Design the side housing for two air valves on a robot tool changer's plate. Sizes are in mm, depths below the mating plane, distances from the plate's centre.

The plate's flat lies 120 out. Its ledge, 16 down and 88 wide, has a back wall of radius 76 centred 40 out, corners of 3.3, two M6 threads 73 apart, 114 out, and two 5.03 dowel holes 56 apart, 115.3 out.

Two 11.9 mm probes, 133 out and 47 apart, push poppets down with 120 N each. Their 15 flanges stop 7 down; their 11.9 heads slide in 11.5 × 1.5 O-rings 4 down. Guides of 18, with O-rings 35 down and 20 × 1.5 heads, rest on 20 mm DIN 472 circlips 39.5 down.

Air at 6.9 bar needs 50 mm² and 1/2 NPT outlets. Room: 0 to 51 down. Splash water; refitted without adjustment; 400 a year, no dies.

With 400 a year and no dies, the block is milled from 6061-T6 bar, then anodised against splash water.

A 15 mm thick tongue fits the ledge with 0.3 mm of play round its edge, so two pressed dowels fix its place each time. Reliefs at its roots keep the cutter's round corners off the ledge's square mouth. The probes load the M6 pair with 240 × 13 / 6 = 520 N.

Each valve has a 12 mm throat, 6 mm long, with the O-ring's groove inside; its lower end stops the poppet. Below it an 18 mm bore leaves π/4 × (18² − 15²) = 78 mm² round the flange, above the 50 asked.

The bore widens to 20 mm for the guide's head and circlip, with a 60° lead-in for its O-ring.

The NPT ports enter from the outer face and meet the bores no lower than 32 mm down, clear of the guides' O-rings at 35.

CAD program (CadQuery, mm):

```python
"""Air block. Its origin is the middle of the top edge of the plate's flat, 120 out and 1 below the mating plane; x points outward, z up."""

from math import radians, sqrt, tan
import cadquery as cq

CLEAR = {2.5: 2.7, 3: 3.4, 5: 5.5, 6: 6.6, 10: 11}
HEIGHT = 50
EDGE, BREAK = 0.5, 0.2  # chamfers
STEP = 8.5
LEDGE_W, LEDGE_R, LEDGE_APEX, LEDGE_CORNER, PLAY = 88, 76, 4, 3.3, 0.3
LEDGE_DEPTH = 15
LEDGE_SCREWS = [(-6, y) for y in (-36.5, 36.5)]
LEDGE_DOWELS = [(-4.7, y) for y in (-28, 28)]
M6_CBORE, M6_SUNK = 10.5, 6.2
DOWEL_PRESS = 4.99
ROOT_W, ROOT_X = 6.6, 2  # reliefs at the tongue's root
AIR_W, AIR_L, AIR_H, AIR_BEVEL = 96, 37.5, HEIGHT - STEP, 4.3
VALVES = [(13, y) for y in (-23.5, 23.5)]
PORT_D = 21.22
PORT_TAPER = 1 / 16
PORT_CORE, PORT_TAPPED, PORT_DEPTH = 18.256, 24, 27  # 23/32 drill; the taper tap's tip runs on into the valve chamber
SEAT_D = 12
SEAT_L = 6
VALVE_BORE = 18
SEAT_SEAL, SEAT_GROOVE = -3, 14.5  # this ring slides, and is squeezed 14 %
CONE_ANGLE = 60  # lead-ins to sealing bores
CLIP_BORE, CLIP_T, CLIP_GROOVE, CLIP_SLOT, CLIP_Z = 20, 1, 21, 1.1, 2  # DIN 472
GUIDE_HEAD = 1.5
GUIDE_PLAY = 0.3
GUIDE_SEAT = CLIP_Z + CLIP_T + GUIDE_HEAD + GUIDE_PLAY
GROOVE_W = 2
MODULE_R = 1

PORTS = [(y, -AIR_H / 2) for x, y in VALVES]


def turned(*profile):
    """A solid of revolution from (diameter, z) corners."""
    return (
        cq.Workplane("XZ")
        .polyline([(d / 2, z) for d, z in profile])
        .close()
        .revolve(360, (0, 0, 0), (0, 1, 0))
    )


def with_tongue():
    """The block's top face, with the tongue."""
    side, edge = LEDGE_W / 2 - PLAY, AIR_W / 2

    # rounded corners between the tongue's sides and its hollow front
    r, front = LEDGE_CORNER - PLAY, LEDGE_R + PLAY
    center = -LEDGE_APEX - LEDGE_R
    corner_y = side - r
    corner_x = center + sqrt((front + r) ** 2 - corner_y**2)
    front_x = center + (corner_x - center) * front / (front + r)
    front_y = corner_y * front / (front + r)

    # reliefs at the root
    root_r = ROOT_W / 2
    root_y = side + root_r
    root_end = ROOT_X + sqrt(root_r**2 - (edge - root_y) ** 2)
    mid_x, mid_y = ROOT_X + root_r / sqrt(2), root_y - root_r / sqrt(2)

    return (
        cq.Workplane("XY")
        .moveTo(corner_x, side)
        .lineTo(ROOT_X, side)
        .threePointArc((mid_x, mid_y), (root_end, edge))
        .lineTo(AIR_L - MODULE_R, edge)
        .tangentArcPoint((MODULE_R, -MODULE_R))
        .lineTo(AIR_L, -edge + MODULE_R)
        .tangentArcPoint((-MODULE_R, -MODULE_R))
        .lineTo(root_end, -edge)
        .threePointArc((mid_x, -mid_y), (ROOT_X, -side))
        .lineTo(corner_x, -side)
        .threePointArc((corner_x - r, -corner_y), (front_x, -front_y))
        .threePointArc((PLAY - LEDGE_APEX, 0), (front_x, front_y))
        .threePointArc((corner_x - r, corner_y), (corner_x, side))
        .close()
    )


body = (
    cq.Workplane("XY", origin=(PLAY, 0, -AIR_H))
    .box(AIR_L - PLAY, AIR_W, AIR_H - LEDGE_DEPTH, centered=(False, True, False))
    .edges("|Z and <X")
    .chamfer(AIR_BEVEL)
    .edges("|Z and >X")
    .fillet(MODULE_R)
)

# The block with its tongue, screw holes and dowel holes
block = (
    with_tongue()
    .extrude(-LEDGE_DEPTH)
    .faces(">Z")
    .edges()
    .chamfer(EDGE)
    .union(body)
    .pushPoints(LEDGE_SCREWS)
    .cboreHole(CLEAR[6], M6_CBORE, M6_SUNK)
    .pushPoints(LEDGE_DOWELS)
    .hole(DOWEL_PRESS)
)

# Valve chamber, from the clip's bore up to the seat
lead_in = EDGE / tan(radians(CONE_ANGLE / 2))
chamber = turned(
    (0, -AIR_H),
    (CLIP_BORE, -AIR_H),
    (CLIP_BORE, CLIP_Z - AIR_H),
    (CLIP_GROOVE, CLIP_Z - AIR_H),
    (CLIP_GROOVE, CLIP_Z + CLIP_SLOT - AIR_H),
    (CLIP_BORE, CLIP_Z + CLIP_SLOT - AIR_H),
    (CLIP_BORE, GUIDE_SEAT - AIR_H),
    (VALVE_BORE + 2 * EDGE, GUIDE_SEAT - AIR_H),
    (VALVE_BORE, GUIDE_SEAT - AIR_H + lead_in),
    (VALVE_BORE, -SEAT_L),
    (SEAT_D + 2 * EDGE, -SEAT_L),
    (SEAT_D, -SEAT_L + lead_in),
    (SEAT_D, SEAT_SEAL - GROOVE_W / 2),
    (SEAT_GROOVE, SEAT_SEAL - GROOVE_W / 2),
    (SEAT_GROOVE, SEAT_SEAL + GROOVE_W / 2),
    (SEAT_D, SEAT_SEAL + GROOVE_W / 2),
    (SEAT_D, 0),
    (0, 0),
)
for x, y in VALVES:
    block = block.cut(chamber.translate((x, y, 0)))

# Tapered ports
port_thread = cq.Solid.makeCone(
    PORT_D / 2,
    (PORT_D - PORT_TAPER * PORT_TAPPED) / 2,
    PORT_TAPPED,
    pnt=cq.Vector(0, 0, 0),
    dir=cq.Vector(0, 0, -1),
)
block = (
    block.copyWorkplane(cq.Workplane("YZ", origin=(AIR_L, 0, 0)))
    .pushPoints(PORTS)
    .cskHole(PORT_CORE, PORT_D + 2 * BREAK, 90, PORT_DEPTH)
    .pushPoints(PORTS)
    .eachpoint(lambda loc: port_thread.moved(loc), useLocalCoordinates=True, combine="cut")
)

result = block
```
